Lower housing of a pan-tilt shop camera that is screwed to a plate or held on a window by magnets. Datum: centre of the underside, z up, y to the back; mm.
- Cover ring above: 163.3 across at z 25.5, tongue at radius 77.8 to 79 down to z 23. Its four bosses for 2.9 screws end at z 22, radius 65, at 0, 90, 180, 270°.
- Four magnets 20 x 8, radius 64, from 45°; coil 66/88 x 3, central.
- Four plate studs, radius 55.5, at 0, 90, 180, 280°: neck 2.5, head 4.5, its underside at z 1.7. The housing slides 5 forward on them; one may pull with 100 N.
- Plate tab 10 x 2 at x 20, back face y 62, top z 12, with an M3 nut 1.5 proud in front at z 6.5, screwed from behind.
- Upright M8 jack at (-20, 62), its flange 2 thick below its seat; angled plug, 12 high, inside the outline.
- 2,000 a year, white.

Everything but the lock screw enters from above or below, so the bowl can be moulded without slides, and 2,000 a year pay for the tool. PC-ABS gives a tough white skin; the wall is 2.2 mm.

The side flares from 147 mm at the foot to the ring's 163. At the floor its inner face lies at radius 72.3, but the magnets reach 74, so four lobes bulge out around them. Half collars locate the magnets and a low ring centres the coil.

Hollow posts sink the four screws and end against the ring's bosses, with 2 mm of floor under each head. The keyholes are 3 mm wide, and their floor is thinned to 1.5 to pass under the stud heads at 1.7. The tab's slot is 9 mm long: 2 for the tab, 1.5 for the nut, 5 for the slide and 0.5 spare.

Plug and lock screw each get a bay open to rim and underside. The roof of the plug's bay lies at z 14 (`JACK_Z`): the jack's flange takes 2 of that and the plug the other 12. Under a roof at z 12 the plug would stand 2 out of the underside. The jack gets a nut at most 3 thick, which ends at z 19.2, under the frame's deck at 19.5; a common thin M8 nut, 4 thick, would reach 0.7 into the deck. The lock screw's hole is a notch open downward, with sides leaning 4° so that the mould halves close on each other.

CAD program (CadQuery, mm):

```python
"""Base bowl."""

from math import cos, radians, sin, sqrt, tan
import cadquery as cq

WALL = 2.2
RIB = 1.2
DRAFT = 0.6  # degrees, on bosses, ribs and wells
SHUT_OFF = 4  # degrees, where a mould's halves shut on each other
CORNER_R = WALL / 2  # inside, where two walls meet
CLEAR_D = 3.2
WELL_D, WELL_BORE, WELL_FLOOR = 9.4, 6.4, 2  # hollow posts that sink a 2.9 screw
M3_CLEAR_D = 3.4
ROOT_R = 0.6
BOWL_H = 25.5
BOWL_ARC_R, BOWL_ARC_CENTRE = 65, (17, 32)  # the flare of its wall
LOBE_D, LOBE_R, LOBES = 21, 69.5, 4
POST_R, POST_TOP = 65, 22
MAGNET_D = 20
MAGNET_R = 64
COIL_BORE = 66
JACK_AT, JACK_THREAD, JACK_Z = (-20, 62), 8, 14  # 5.5 x 2.1 barrel socket; under its flange 12 are left for the plug
PLUG_BAY_W, PLUG_BAY_Y = 13, 50  # takes an angled plug, whose lead leaves through the rim or downward
STUD_R, STUD_ANGLES = 55.5, (0, 90, 180, 280)  # one is off the pattern, so that it fits one way
KEYHOLE_TRAVEL, KEYHOLE_D, KEYHOLE_W, KEYHOLE_T = 5, 5.2, 3, 1.5  # for keyhole standoffs
LOCK_X = 20
LOCK_Y = 62
LOCK_Z = 6.5
LOCK_W = 10
LOCK_SLOT, LOCK_BAY_H = (11, 9), 11


def lean(depth, angle=DRAFT):
    return depth * tan(radians(angle))


def polar(r, angle):
    return r * cos(radians(angle)), r * sin(radians(angle))


def bolt_circle(r, count, first=0):
    return [polar(r, first + 360 * k / count) for k in range(count)]


def bowl_r(z, inset=0):
    return BOWL_ARC_CENTRE[0] + sqrt((BOWL_ARC_R - inset) ** 2 - (z - BOWL_ARC_CENTRE[1]) ** 2)


POSTS = bolt_circle(POST_R, 4)
STUDS = [polar(STUD_R, angle) for angle in STUD_ANGLES]
KEYHOLES = [(x, y - KEYHOLE_TRAVEL / 2) for x, y in STUDS]
LOCK_PLANE = cq.Plane(origin=(LOCK_X, LOCK_Y, LOCK_Z), xDir=(1, 0, 0), normal=(0, 1, 0))


def peg(d, z0, z1):
    """A round boss or hole along z, d across at z0. It widens toward z1 by its draft."""
    h = abs(z1 - z0)
    cone = cq.Solid.makeCone(d / 2, d / 2 + lean(h), h, cq.Vector(0, 0, z0), cq.Vector(0, 0, z1 - z0))
    return cq.Workplane(obj=cone)


def ring(bore, outside, z0, z1):
    return cq.Workplane("XY", origin=(0, 0, z0)).circle(outside / 2).circle(bore / 2).extrude(z1 - z0)


def bowl_skin(inset=0):
    """The bowl as one solid: flared wall and four lobes. With an inset it is open at the top; a whole wall in, it is the room inside, with its corners rounded."""
    top, room = BOWL_H + bool(inset), inset == WALL
    skin = (
        cq.Workplane("XZ")
        .moveTo(bowl_r(inset, inset), inset)
        .threePointArc((bowl_r(top / 2, inset), top / 2), (bowl_r(top, inset), top))
        .lineTo(0, top)
        .lineTo(0, inset)
        .close()
        .revolve(360, (0, 0, 0), (0, 1, 0))
    )
    lobe = peg(LOBE_D - 2 * inset, inset, top)
    if room:
        skin = skin.cut(rim_bays(WALL))
        floor_edges = skin.faces("<Z").edges().vals()
        # where the mounds run into the flared wall
        wall_edges = (
            skin.faces()
            .filter(lambda f: f.geomType() == "REVOLUTION")
            .edges()
            .filter(lambda e: e.Center().y > PLUG_BAY_Y and e.Center().z > inset + 0.01)
            .vals()
        )
        skin = skin.newObject(floor_edges + wall_edges).fillet(CORNER_R)
        lobe = lobe.edges("<Z").fillet(CORNER_R)
    return skin.union(cq.Workplane("XY").polarArray(LOBE_R, 45, 360, LOBES).eachpoint(lobe))


def rim_bays(wall=0):
    """The plug's bay and the lock screw's, both open to the rim and the underside; with a wall, the mounds over them."""
    radius = CORNER_R + wall / 2

    h = JACK_Z + wall + 1
    w = PLUG_BAY_W + 2 * wall
    w_low = w + 2 * lean(h, 1)
    plug_bay = (
        cq.Workplane("XY", origin=(JACK_AT[0], PLUG_BAY_Y + 20, -1))
        .slot2D(40 + w_low, w_low, 90)
        .workplane(offset=h)
        .slot2D(40 + w, w, 90)
        .loft(ruled=True)
        .faces(">Z")
        .edges()
        .fillet(radius)
    )

    h = LOCK_BAY_H + wall + 1
    w, length = LOCK_W + 2 * wall, 30 + 2 * wall
    lock_bay = (
        cq.Workplane("XY", origin=(LOCK_X, LOCK_Y + WALL + lean(LOCK_BAY_H + wall) + 15, -1))
        .rect(w + 2 * lean(h, 1), length + 2 * lean(h))
        .workplane(offset=h)
        .rect(w, length)
        .loft(ruled=True)
        .edges("not <Z")
        .fillet(radius)
    )
    return plug_bay.union(lock_bay)


def lock_notch():
    """The lock screw's way through the back of its bay, open toward the underside."""
    r = M3_CLEAR_D / 2
    x, y = polar(r, -SHUT_OFF)
    mouth = x + lean(LOCK_Z + 1 - y, SHUT_OFF)
    return (
        cq.Workplane(LOCK_PLANE)
        .moveTo(x, y)
        .threePointArc((0, -r), (-x, y))
        .lineTo(-mouth, LOCK_Z + 1)
        .lineTo(mouth, LOCK_Z + 1)
        .close()
        .extrude(WALL + 1, both=True)
    )


bowl = bowl_skin().cut(bowl_skin(WALL)).cut(rim_bays())

# half collars that locate the magnets
collar = ring(MAGNET_D + 0.3, MAGNET_D + 0.3 + 2 * RIB, WALL / 2, WALL + 2.8).cut(
    cq.Workplane("XY").box(MAGNET_D, 2 * MAGNET_D, MAGNET_D, centered=(False, True, True)).translate((2, 0, 0))
)
bowl = bowl.union(cq.Workplane("XY").polarArray(MAGNET_R, 45, 360, LOBES).eachpoint(collar))

# collar that centres the coil
bowl = bowl.union(ring(COIL_BORE - 0.4 - 2 * RIB, COIL_BORE - 0.4, WALL / 2, WALL + 1))

# screw posts, rounded where they meet the floor
post_root_r = WELL_D / 2 + lean(POST_TOP - WALL)
posts = cq.Workplane("XY").pushPoints(POSTS)
bowl = (
    bowl.union(posts.eachpoint(peg(WELL_D, POST_TOP, WALL / 2)))
    .edges("%CIRCLE")
    .filter(lambda e: abs(e.radius() - post_root_r) < 0.001)
    .fillet(ROOT_R)
)
bowl = bowl.cut(posts.eachpoint(peg(WELL_BORE, POST_TOP - WELL_FLOOR, -1)))
bowl = bowl.cut(cq.Workplane("XY").pushPoints(POSTS).circle(CLEAR_D / 2).extrude(POST_TOP))

bowl = bowl.cut(
    cq.Workplane("XY", origin=(*JACK_AT, JACK_Z)).circle((JACK_THREAD + 0.3) / 2).extrude(WALL)
)

# slot for the wall plate's tab, and the lock screw's way to it
bowl = bowl.cut(
    cq.Workplane("XY", origin=(LOCK_X, LOCK_Y - LOCK_SLOT[1] / 2, 0))
    .rect(*LOCK_SLOT)
    .extrude(WALL + CORNER_R)
)
bowl = bowl.cut(lock_notch())

# keyholes, in a floor thinned to suit the studs' necks
bowl = bowl.cut(
    cq.Workplane("XY")
    .pushPoints(KEYHOLES)
    .slot2D(KEYHOLE_TRAVEL + KEYHOLE_W, KEYHOLE_W, 90)
    .extrude(WALL)
)
bowl = bowl.cut(
    cq.Workplane("XY")
    .pushPoints([(x, y - KEYHOLE_TRAVEL / 2) for x, y in KEYHOLES])
    .circle(KEYHOLE_D / 2)
    .extrude(WALL)
)
bowl = bowl.cut(
    cq.Workplane("XY", origin=(0, 0, KEYHOLE_T))
    .pushPoints(KEYHOLES)
    .slot2D(KEYHOLE_TRAVEL + KEYHOLE_D + 0.8, KEYHOLE_D + 0.8, 90)
    .extrude(WALL - KEYHOLE_T)
)

result = bowl
```
